Job: take liquid from the floor of a stainless bath and turn it towards a drain cock at the rear.

Datum: the drain's vertical axis and the inside face of the tank floor.
- Floor: 304 sheet, 0.91 mm thick, with a 14.1 mm hole on the axis. The joint must be tight for life and hold no liquid above the floor.
- Cock: its axis is level, 14.9 mm below the datum face, pointing rearward. It has an M12 × 1 nose, 14 mm long from its shoulder. The shoulder stands 17 mm behind the drain axis and presses on a sealing washer, 18 mm across and 1.5 mm thick.
- Insulation: leaves a round pocket 39 mm across, down to 26.9 mm below the datum.

The cock is tightened with a spanner. Water or glycol, -20 to +120 °C, under less than 150 mm of head. 1,500 a year.

A permanent joint to a 304 floor means welding, so the sump is 304 too. It is a cup turned from bar.

Only a 14 mm neck enters the floor. It ends flush with the inside face, so no lip holds liquid back. The body starts 4 mm below the floor, and is 20 mm high.

The washer needs a flat seat 15.5 mm from the axis. On a 37 mm body that flat is 20.2 mm wide, enough for the 18 mm washer. It is milled after turning.

A 7 mm bore leads down from the floor and stops 3 mm above the underside. The port is drilled 11 mm and 17 mm deep from the flat, so it opens into the bore. Its M12 × 1 thread is 14.5 mm deep; the nose enters 12.5 mm, so the washer seats before the thread runs out. A jig holds the port square to the flat.

Alone, the floor won't stand the spanner. The torque tips the sump sideways on its neck and bends the thin sheet round the weld. At 10 N·m, an ordinary pull for M12, the stress there is about 3 × 10,000 / (π × 7 × 0.91²) = 1,650 MPa. 304 yields at about 210 MPa, so the limit is 1.3 N·m. So whenever the cock is tightened or loosened, the sump is held from inside the bath. For this the top 8 mm of the bore is tapped M8 × 1, and the tap is run through again after welding.

Before any is built, a holding tool must be made, which the model doesn't have yet: a 16 mm steel rod. Its foot is turned down to an 11 mm shoulder, which clears the weld, and a hardened M8 × 1 stub, 7 mm long so that it ends above the port. The rod is screwed in by hand, a bar with a close hole is slipped over it and clamped across the bath's mouth, 142 mm above the floor, and then the rod is tightened to 12 N·m. That presses the shoulder on the neck with about 6 kN. They touch in a ring from 8 to 11 mm across, with an area of 45 mm² and a section modulus of 94 mm³. The spanner's turn would lift the ring's edge only if the press were under 10,000 × 45 / 94 = 4,800 N, so the joint stays shut and has no play. The bar takes 10,000 / 142 = 70 N. The rod bends 0.1 mm and has 0.2 mm of play in the bar, so the sump tips 0.3 / 142 = 0.002, or 0.12°. The floor yields at about 0.6°. A plain pin in the bore, with 0.1 mm of play over 8 mm, would let the sump tip 0.7°.

CAD program (build123d, mm):

```python
"""Sump. Origin: the drain's axis at the sump's underside, 24.9 mm below the floor's inside face; z is up, +y rearward.

TANK_FLOOR (the floor's underside) and DRAIN_Z (the cock's axis) are heights in the whole bath; only their difference counts here.
"""

from build123d import *

THIN = 0.91
TANK_FLOOR = 232
SUMP_D = 37
SUMP_FLAT = 15.5
SUMP_NECK = 14
SUMP_BORE = 7
SUMP_BODY = 20
SUMP_FLOOR = 3
PORT_THREAD = 12
PORT_TAP = 14.5
PORT_DRILL = 17
HOLD_THREAD = 8  # its tap drill is the bore
HOLD_TAP = 8  # ends above the port
DRAIN_Z = 218
SUMP_H = TANK_FLOOR + THIN - DRAIN_Z + SUMP_BODY / 2


def turned(*profile):
    """A profile of (radius, z) revolved about z."""
    with BuildPart() as piece:
        with BuildSketch(Plane.XZ):
            Polygon(*profile, align=None)
        revolve(axis=Axis.Z)
    return piece.part


def pierce(plane, places, d, depth=6):
    """Round holes, cut to a depth on both sides of a plane."""
    with BuildPart() as punches:
        with BuildSketch(plane):
            with Locations(*places):
                Circle(d / 2)
        extrude(amount=depth, both=True)
    add(punches.part, mode=Mode.SUBTRACT)


def wall_at(y):
    """The upright plane at y behind the drain's axis, with (x, z) as its coordinates."""
    return Plane.XZ.offset(-y)


SUMP_PROFILE = [(SUMP_D / 2, 0), (SUMP_D / 2, SUMP_BODY - 0.5), (SUMP_D / 2 - 0.5, SUMP_BODY), (SUMP_NECK / 2, SUMP_BODY), (SUMP_NECK / 2, SUMP_H)]

with BuildPart() as sump:
    add(turned((0, 0), *SUMP_PROFILE, (SUMP_BORE / 2, SUMP_H), (SUMP_BORE / 2, SUMP_FLOOR), (0, SUMP_FLOOR)))
    split(bisect_by=wall_at(SUMP_FLAT))  # the seal's seat
    pierce(wall_at(SUMP_FLAT), [(0, SUMP_BODY / 2)], PORT_THREAD, PORT_TAP)  # M12 x 1
    pierce(wall_at(SUMP_FLAT), [(0, SUMP_BODY / 2)], PORT_THREAD - 1, PORT_DRILL)
    pierce(Plane.XY.offset(SUMP_H), [(0, 0)], HOLD_THREAD, HOLD_TAP)  # M8 x 1 for the rod that holds the sump against the spanner

result = sump.part
```
